In a gel tank, a glass plate closes the side of the upper buffer trough. The joint must keep upper and lower buffer apart, as 600 V stands between them. Heights are from the plate's lower edge, widths from its middle.

- Groove in a flat polycarbonate face: 5 mm wide, 2.5 mm deep, U-shaped. Its centreline runs level at 92 mm, turns with a 10 mm radius and rises at 161 mm either side.
- Buffer stands up to 112 mm, where it spills over.
- The plate is 338 mm wide and 3 mm thick. It slides down along the face, then is pressed on with 29 N at each end.
- The plate must end up against the face itself, without noticeable bow.
- The seal stays in place when glass is changed, and comes out without tools.
- Tris buffer, mild detergent, up to 50 °C.
- Two per tank: 4,000 a year.

The head to be sealed is only 112 - 92 = 20 mm of buffer, about 0.2 kPa. Softness matters more than pressure here, because the glass is pushed only at its ends and a stiff seal would bow it in the middle.

The section is therefore a thin lip on a foot, in silicone of about 30 Shore A. The lip tapers from 1.5 to 0.9 mm wide and stands 1 mm out of the groove. Pressed, it folds into the groove and the glass meets the face. Folding is estimated to take 11 N of the 58 N available, still to be tested. The lip leans outward, which is downward along the level run, so that glass sliding down lays it over.

The foot is 1.2 mm high. Barbs make it 5.5 mm wide in the 5 mm groove, so it grips without glue. Both legs end at the 112 mm spill level. Cut off square there, the lip would stand 1 mm proud in the way of the glass, whose lower edge could catch it and drag the legs out of the groove. The lip's top therefore slopes over the last 2 mm of each leg, down to 0.2 mm above the face at the end, which the 0.3 mm bevel on the glass's lower edge rides over. The glass then presses the lip down by 1 mm below the slope but by only 0.2 mm at its end; whether that still seals with buffer at 112 mm is to be tested.

It is compression moulded, with the parting line at the barbs, which keeps flash off the lip.

CAD program (build123d, mm):

```python
"""Gasket. A barbed foot that grips in the groove, and a long lip of 30 Shore A that leans the way the glass comes in, too soft to bow it.

REST_H, SILL_H and GASKET_H count from the tank's underside; the plate's lower edge stands at REST_H.
The part lies flat: X from the plate's middle, Y up from its lower edge, Z out from the groove's floor.
"""

from build123d import *

REST_H = 7
SILL_H = 119
GASKET_X, GASKET_H, GASKET_R = 161, 99, 10
GROOVE_WIDTH, GROOVE_DEPTH = 5, 2.5
GASKET_T = 3.5
GASKET_FOOT = 1.2
GASKET_BARB = 0.25
GASKET_SLOPE, GASKET_END = 2, 0.2  # length of the slope at each leg's top, and what its end stands above the face


def gasket_line(top_h):
    """The gasket's U, in the plane of the glass."""
    low, top = GASKET_H - REST_H, top_h - REST_H
    with BuildLine() as line:
        FilletPolyline((-GASKET_X, top), (-GASKET_X, low), (GASKET_X, low), (GASKET_X, top), radius=GASKET_R)
    return line.wire()


half, line = GROOVE_WIDTH / 2, gasket_line(SILL_H)
top, end = SILL_H - REST_H, GROOVE_DEPTH + GASKET_END
drop = GASKET_T - end
barb = [(half + 0.05, 0), (half + 0.05, GASKET_FOOT / 2), (half + GASKET_BARB, GASKET_FOOT - 0.25), (half + GASKET_BARB, GASKET_FOOT)]
with BuildPart() as gasket:
    with BuildSketch(Plane(line @ 0, x_dir=(1, 0, 0), z_dir=(0, -1, 0))):  # section
        Polygon(*barb, (2, GASKET_FOOT), (-0.6, GASKET_T), (-1.5, GASKET_T), (0.5, GASKET_FOOT), *[(-x, y) for x, y in reversed(barb)], align=None)
    sweep(path=line)
    with BuildSketch(Plane.YZ):  # slopes the lip at the legs' tops, so that the glass's lower edge rides over it; the cutter overshoots both ways
        Polygon((top - 2 * GASKET_SLOPE, GASKET_T + drop), (top + GASKET_SLOPE, end - drop), (top + GASKET_SLOPE, GASKET_T + drop), align=None)
    extrude(amount=GASKET_X + GROOVE_WIDTH, both=True, mode=Mode.SUBTRACT)

result = gasket.part
```
